We need the left lengthwise member of a wafer grinder's floor frame, 40 a year. Measure y from the machine's front face, x inward from the member's outer side, z up from the steel floor plate it stands on.

Four 100 mm square cross beams butt against its inner side at y 75, 736, 957 and 1715. Three posts, 40 wide and 80 long, stand on top at y 472, 1220 and 1835, flush with the outer side. Three levelling feet come up through the floor plate at x 27, y 48, 930 and 1688; their M20 studs rise up to 37 mm above it.

A sill hangs on the outer side. It has M4 threads at y 653.5, 1143.5 and 1633.5, z 82, and no screw may show outside.

Worst load: the machine on its castors at y 260 and 1588, with half of its 4 t, 20 kN, midway between them. The skin leaves room from y 2 to 1898. Dry cleanroom.

This member ties cross beams, posts and feet together, so I chose the cross beams' own section: S235 tube, 100 × 100 × 5 mm. Tops and undersides then line up for welding. It is sawn to 1850 mm, from y 25 to 1875, which ends it flush with the front cross beam and the rear post.

On castors the bending moment is 20 000 × 1328 / 4 = 6.6 kNm. The middle foot's hole lies almost at mid-span and leaves a section modulus of about 47 cm³, so the stress is about 140 MPa against a yield of 235 MPa. The floor plate's help is not counted.

Three 22 mm holes in the lower wall let the M20 studs rise inside with 1 mm to spare all round.

For the sill, the outer wall has three 4.5 mm holes. Opposite each, a 10 mm hole in the inner wall passes the 7 mm screw head and its key, so nothing shows outside. All three lie clear of the cross beams.

The part in CadQuery (millimetres):

```python
"""Left beam.

y runs from the machine's front face. x (inward) and z (up) start at the tube's axis, 50 mm in from its outer side and 50 mm above the floor plate.
"""

import cadquery as cq


def row(count, pitch):
    return [pitch * (k - (count - 1) / 2) for k in range(count)]


METRIC = {4: (0.7, 4.5, 7, 3, 8), 5: (0.8, 5.5, 8.5, 4, 10), 6: (1, 6.6, 10, 5, 11), 8: (1.25, 9, 13, 6, 15),
          10: (1.5, 11, 16, 8, 18), 12: (1.75, 13.5, 18, 10, 20), 16: (2, 17.5, 24, 14, 26)}
HALF = 820
DEPTH = 1900
PAN = 25
COVER_Y = 457
REAR_Y = 1830
SIDE_MIDDLE = (COVER_Y + REAR_Y) / 2
SILL_SCREWS = row(3, 490)
SILL_SCREW_Z = 195
SOLE_TOP = 113
BEAM = 100
BEAM_WALL = 5
FRAME_X = HALF - PAN
FLOOR = SOLE_TOP + BEAM
BEAMS_Y = (75, 736, 957, 1715)
FEET_X, FOOT_OFFSET = (-768, -74, 620), -27
FEET_Y = [BEAMS_Y[k] + FOOT_OFFSET for k in (0, 2, 3)]


def bar(start, end, w, h, r):
    return (
        cq.Workplane("XZ", origin=(0, start, 0))
        .rect(w, h)
        .extrude(start - end)
        .edges("|Y")
        .fillet(r)
    )


def tube(start, end, w, h, wall):
    inside = bar(start, end, w - 2 * wall, h - 2 * wall, wall / 2)
    return bar(start, end, w, h, 1.5 * wall).cut(inside)


def wall_holes(way, size, points, m=4):
    """Screw holes in the wall of a tube that looks that way, and holes for head and key in the wall opposite."""
    reach = size / 2 if way == "+X" else -size / 2
    places = cq.Workplane("YZ").pushPoints(points)
    screws = places.circle(METRIC[m][1] / 2).extrude(reach)
    heads = places.circle((METRIC[m][2] + 3) / 2).extrude(-reach)
    return screws, heads


screws, heads = wall_holes("-X", BEAM, [(SIDE_MIDDLE + y, SILL_SCREW_Z - FLOOR + BEAM / 2) for y in SILL_SCREWS])

feet = (
    cq.Workplane("XY")
    .pushPoints([(FEET_X[0] + FRAME_X - BEAM / 2, y) for y in FEET_Y])
    .circle(22 / 2)
    .extrude(-BEAM / 2)
)

result = tube(PAN, DEPTH - PAN, BEAM, BEAM, BEAM_WALL).cut(screws).cut(heads).cut(feet)
```
